Design the lower body of a 160 g walking robot, 50 a year, for dry floors. Six legs plug in every 60 degrees from 30. Their 13 mm roots are centred 23 mm from the axis, 9 mm above its underside, and point 25 degrees down. Each narrows like a ball to a back face 3 mm behind its centre, and on that is a 3.5 mm keyed plug with a screw hole and, 3.5 mm below it, a 1.4 mm tube. A servo deck at 35.7 mm has 2.5 mm holes at 29.6 mm radius, 13.7 degrees past each leg. A dome's 70 mm rim sits at 25 mm. Inside its 33.6 mm radius, lugs 5, 5 and 7 mm wide, with their tops 1.5 mm above the rim, reach in to 32.4 mm, and turn 12 degrees to 39, 159 and 279 degrees. A 1.7 mm screw at 104 degrees, 2.4 mm above the rim, keeps the dome from turning back. A 24 mm charging board at 7 mm and a USB-C panel socket at 60 degrees need seats. The board's switch lever and charging lamp need openings in the floor. Each foot carries 0.52 N, 64 mm beyond its root.

Six tilted sockets, posts and a slotted lip in one piece would need a mould with many slides, too dear for 50 a year. The hub is printed in tough resin, floor toward the platform, and painted with its sockets and lip masked.

The bowl is 1 mm thick to save weight, and the lip 1.2 mm because it holds the dome. Each socket is 13.2 mm across, 0.1 mm clear of the root where that is widest. A keyed recess behind it stops the leg turning, and a 1.6 mm back takes the screw from inside and lets the tube through.

Six posts carry the deck: three take screws, and three have 2 mm pegs to locate it. Webs tie them to the lip. The lip's radius is 33.4 mm, 0.2 mm inside the dome's bead. Its three slots have ramps at their mouths that draw the lugs in, and 0.35 mm of height to spare. A flat pad on the curved side seats the USB-C socket.

The part in build123d (millimetres):

```python
"""Hub."""

import math
from build123d import *

ON_BASE = (Align.CENTER, Align.CENTER, Align.MIN)
HANGING = (Align.CENTER, Align.CENTER, Align.MAX)
LEAD_IN = 0.3
WALL, THIN_WALL = 1.2, 1  # the hub's bowl and the sleeves round the legs' roots are thin; its lip and the sockets' backs are not
SCREW_L = 6
SCREW_PILOT = 1.6
SCREW_CLEAR = 2.2
BOSS_D = 4.4
SMALL_L = 5
SMALL_PILOT = 1.35
SMALL_BOSS_D = 4.2
PEG_D = 2
PEG_POST_D = 3.8
DOME_ROWS = [(0, 0, 35), (4, 0, 38.5), (9, 0, 40), (16, 0, 38), (24, 1, 34), (32, 2.5, 29),
             (40, 4.5, 23), (46, 6, 16.5), (50, 7, 8.5), (51, 7, 3.5), (51.2, 7, 0.5)]
BEAD_R = 33.6
BEAD_H = 1.5
BAYONET_LUGS = ((39, 5), (159, 5), (279, 7))
BAYONET_TURN = 12
BAYONET_PLAY = 0.35
RAMP_L = 2.5
RAMP_H = 0.7
DOME_SCREW_ANGLE, DOME_SCREW_Z, DOME_SEAT_R, DOME_SEAT_D = 104, 2.4, 35, 3.6
FLOOR_R = 9
BAND_R, BAND_Z0, BAND_Z1, BAND_ROUND = 25.5, 11, 16, 2
RIM_Z = 25
LIP_PLAY, LIP_H = 0.2, 4.6
LIP_LOW, LIP_DIPS = 1.8, ((13, 47), (72, 27))  # between slots and posts the lip is low: from so far past each lug, over this arc
USB_ANGLE, USB_Z, USB_PAD_R, USB_PAD, LAMP_D = 60, 17.5, 30, (19, 6), 2  # the charging socket faces back, between two legs
LEG_ANGLES = (30, 90, 150, 210, 270, 330)
ROOT_R, ROOT_Z, ROOT_PITCH, ROOT_D = 23, 9, 25, 13
ROOT_BACK = 3  # the leg's back face lies this far behind the root's centre
SOCKET_PLAY, SOCKET_MOUTH, SOCKET_FLOOR = 0.1, 1.5, 1.6
PLUG_L, PLUG_R, PLUG_NOSE_R, PLUG_PLAY = 3.5, 2.2, 1.6, 0.2
TENDON_DROP = 3.5
TUBE_D = 1.4
EAR_T = 1.2
EAR_Z = 34.5
DECK_T = 1.6
DECK_FIX = (28.8, 7)
CHARGE_Z = 7
CHARGE_FIX = 8.8
SWITCH_Y = -3.2
LAMP_AT = (-3.6, 5)
USB_W = 8.94
USB_T = 3.26
USB_H = 7
USB_PLAY = 0.2
USB_PITCH = 14
LEVER_L = 2
LEVER_W = 1.5
SWITCH_TRAVEL = 2
DECK_Z = EAR_Z + EAR_T
PLUG_END = -ROOT_BACK - PLUG_L
SOCKET_BACK = PLUG_END - SOCKET_FLOOR
RIM_R = DOME_ROWS[0][2]
LIP_R = BEAD_R - LIP_PLAY
ROOT = Pos(ROOT_R, 0, ROOT_Z) * Rot(0, ROOT_PITCH, 0)
ROOTS = [Rot(0, 0, a) * ROOT for a in LEG_ANGLES]
CHARGE_SCREWS = [(CHARGE_FIX, 0), (-CHARGE_FIX, 0)]
OUTWARD = Plane.YZ.location
DOME_SCREW = Rot(0, 0, DOME_SCREW_ANGLE) * Pos(DOME_SEAT_R, 0, DOME_SCREW_Z) * OUTWARD
USB_FACE = Rot(0, 0, USB_ANGLE) * Pos(USB_PAD_R, 0, USB_Z) * OUTWARD
USB_SCREWS = [Pos(side * USB_PITCH / 2, 0) for side in (1, -1)]


def around(angles, x, y=0, z=0):
    return [Rot(0, 0, a) * Pos(x, y, z) for a in angles]


DECK_SCREWS, DECK_PEGS = around(LEG_ANGLES[::2], *DECK_FIX), around(LEG_ANGLES[1::2], *DECK_FIX)


def bore(d, depth, at):
    """Cuts a blind hole with a lead-in, down from each of the places."""
    with Locations(*at):
        CounterSinkHole(d / 2, d / 2 + LEAD_IN, depth, 90)


def peg(height, at):
    """Adds a locating peg with a lead-in on each of the places."""
    with Locations(*at):
        Cylinder(PEG_D / 2, height - LEAD_IN, align=ON_BASE)
        with Locations((0, 0, height - LEAD_IN)):
            Cone(PEG_D / 2, PEG_D / 2 - LEAD_IN, LEAD_IN, align=ON_BASE)


def lifted(places, z):
    return [Pos(0, 0, z) * (p if isinstance(p, Location) else Pos(*p)) for p in places]


def plug_outline(more):
    """The keyed section of a root's plug: round the screw, with a nose round the tube."""
    big, small = PLUG_R + more, PLUG_NOSE_R + more
    sin = (big - small) / TENDON_DROP
    cos = math.sqrt(1 - sin * sin)
    with BuildSketch(mode=Mode.PRIVATE) as outline:
        with BuildLine():
            ThreePointArc((big * cos, -big * sin), (0, big), (-big * cos, -big * sin))
            Line((-big * cos, -big * sin), (-small * cos, -TENDON_DROP - small * sin))
            ThreePointArc((-small * cos, -TENDON_DROP - small * sin), (0, -TENDON_DROP - small), (small * cos, -TENDON_DROP - small * sin))
            Line((small * cos, -TENDON_DROP - small * sin), (big * cos, -big * sin))
        make_face()
    return outline.sketch


def hub_body(wall):
    """The hub's bowl, band and skirt, or the room that lies a wall's thickness inside them."""
    lip = [(LIP_R - WALL, RIM_Z - WALL), (LIP_R - WALL, RIM_Z + LIP_H + 1), (0, RIM_Z + LIP_H + 1)] if wall else [
        (RIM_R, RIM_Z), (LIP_R, RIM_Z), (LIP_R, RIM_Z + LIP_H - LEAD_IN), (LIP_R - LEAD_IN, RIM_Z + LIP_H), (0, RIM_Z + LIP_H)]
    corners = [(FLOOR_R - 0.3 * wall, wall), (BAND_R - wall, BAND_Z0 + 0.55 * wall), (BAND_R - wall, BAND_Z1 + 0.45 * wall)]
    with BuildPart(mode=Mode.PRIVATE) as body:
        with BuildSketch(Plane.XZ) as profile:
            Polygon((0, wall), *corners, *lip, align=None)
            fillet([v for v in profile.vertices() if any(math.dist((v.X, v.Y), c) < 0.01 for c in corners)], BAND_ROUND)
        revolve(axis=Axis.Z)
    return body.part


outside, room = hub_body(0), hub_body(THIN_WALL)
socket_r = ROOT_D / 2 + SOCKET_PLAY
with BuildPart() as collar:  # stands round a leg's root, under the bowl
    with BuildSketch(Plane.YZ.offset(-ROOT_BACK - WALL)):
        Circle(socket_r + THIN_WALL)
    extrude(amount=ROOT_BACK + WALL - SOCKET_MOUTH)
    chamfer(collar.edges().filter_by(GeomType.CIRCLE), 0.4)
with BuildPart() as cup:  # closes a socket on the inside
    with BuildSketch(Plane.YZ.offset(-ROOT_BACK - WALL)):
        Circle(socket_r + THIN_WALL)
    extrude(amount=ROOT_D)
    with BuildSketch(Plane.YZ.offset(SOCKET_BACK)):
        add(plug_outline(PLUG_PLAY + THIN_WALL))
    extrude(amount=PLUG_L + 1)
with BuildPart() as socket:
    with BuildSketch(Plane.YZ.offset(-ROOT_BACK)):
        Circle(socket_r)
    extrude(amount=ROOT_D - 4)
    with BuildSketch(Plane.YZ.offset(PLUG_END)):
        add(plug_outline(PLUG_PLAY))
    extrude(amount=PLUG_L + 1)
    with BuildSketch(Plane.YZ.offset(-ROOT_BACK - LEAD_IN)):
        add(plug_outline(PLUG_PLAY))
    with BuildSketch(Plane.YZ.offset(-ROOT_BACK + LEAD_IN)):
        add(plug_outline(PLUG_PLAY + 2 * LEAD_IN))
    loft(ruled=True)
    with BuildSketch(Plane.YZ.offset(SOCKET_BACK - 1)):
        Circle(SCREW_CLEAR / 2)
        with Locations((0, -TENDON_DROP)):
            Circle(TUBE_D / 2 + 0.35)
    extrude(amount=SOCKET_FLOOR + 2)
with BuildPart() as posts:  # for the deck and the charge board
    with Locations(*DECK_SCREWS):
        Cylinder(BOSS_D / 2, DECK_Z, align=ON_BASE)
    with Locations(*DECK_PEGS):
        Cylinder(PEG_POST_D / 2, DECK_Z, align=ON_BASE)
    with Locations(*CHARGE_SCREWS):
        Cylinder(SMALL_BOSS_D / 2, CHARGE_Z, align=ON_BASE)
with BuildPart() as webs:  # tie the deck's posts to the lip, and take the dome's screw
    with Locations(*[Rot(0, 0, math.degrees(math.atan2(*DECK_FIX[::-1]))) * place for place in around(LEG_ANGLES, LIP_R - WALL)]):
        Box(4, 2 * WALL, RIM_Z + LIP_H, align=ON_BASE)
    with Locations(Pos(0, 0, RIM_Z) * DOME_SCREW):
        Cylinder(SMALL_BOSS_D / 2, SMALL_L + 1, align=HANGING)
with BuildPart() as pad:  # a flat seat for the charging socket
    with BuildSketch(USB_FACE):
        RectangleRounded(*USB_PAD, 2.5)
    extrude(amount=BAND_R - WALL - 1 - USB_PAD_R)
with BuildPart() as hub:
    add(outside)
    add([root * collar.part for root in ROOTS])
    add(room - [root * cup.part for root in ROOTS] - posts.part - webs.part, mode=Mode.SUBTRACT)
    add(pad.part)
    add([root * socket.part for root in ROOTS], mode=Mode.SUBTRACT)
    add(split(posts.part, Plane.XY.offset(RIM_Z + 1), mode=Mode.PRIVATE))
    bore(SCREW_PILOT, SCREW_L, lifted(DECK_SCREWS, DECK_Z))
    peg(DECK_T + 0.4, lifted(DECK_PEGS, DECK_Z))
    bore(SMALL_PILOT, SMALL_L, lifted(CHARGE_SCREWS, CHARGE_Z))
    with BuildSketch():  # switch lever and charging lamp
        with Locations((0, SWITCH_Y)):
            RectangleRounded(LEVER_L + SWITCH_TRAVEL + 1, LEVER_W + 1, 0.5)
        with Locations(LAMP_AT):
            Circle(LAMP_D / 2)
    extrude(amount=WALL + 1, mode=Mode.SUBTRACT)
    with BuildSketch(USB_FACE):
        RectangleRounded(USB_W + 2 * USB_PLAY, USB_T + 2 * USB_PLAY, 1.5)
    extrude(amount=-USB_H, mode=Mode.SUBTRACT)
    bore(SMALL_PILOT, SMALL_L, [USB_FACE * place for place in USB_SCREWS])
    with Locations(Pos(0, 0, RIM_Z) * DOME_SCREW):  # a pad, on which the screw draws the dome's boss
        with Locations((0, 0, BEAD_R - DOME_SEAT_R - 0.05)):
            Cylinder(DOME_SEAT_D / 2, WALL, align=HANGING)
        Hole(SMALL_PILOT / 2, SMALL_L + 0.6)
    for angle, width in BAYONET_LUGS:  # each lug drops into the lip, and turns under it up to the slot's end
        span = math.degrees((width + 2 * LIP_PLAY) / BEAD_R)
        for height, arc in ((LIP_H + 1, span), (BEAD_H + BAYONET_PLAY, span + BAYONET_TURN)):
            with BuildSketch(Plane.XZ.rotated((0, 0, angle - BAYONET_TURN - span / 2))):
                with Locations((LIP_R - WALL - 0.1, RIM_Z)):
                    Rectangle(WALL + LIP_PLAY, height, align=Align.MIN)
            revolve(axis=Axis.Z, revolution_arc=arc, mode=Mode.SUBTRACT)
        with BuildSketch(around([angle - BAYONET_TURN + span / 2], LIP_R - WALL / 2, 0, RIM_Z + BEAD_H + BAYONET_PLAY)[0] * OUTWARD):
            Polygon((-LEAD_IN, 0), (RAMP_L, 0), (-LEAD_IN, RAMP_H * (1 + LEAD_IN / RAMP_L)), align=None)
        extrude(amount=WALL, both=True, mode=Mode.SUBTRACT)
        for past, arc in LIP_DIPS:
            with BuildSketch(Plane.XZ.rotated((0, 0, angle + past))):
                with Locations((LIP_R - WALL - 0.1, RIM_Z + LIP_LOW)):
                    Rectangle(WALL + LIP_PLAY, LIP_H, align=Align.MIN)
            revolve(axis=Axis.Z, revolution_arc=arc, mode=Mode.SUBTRACT)

result = hub.part
```
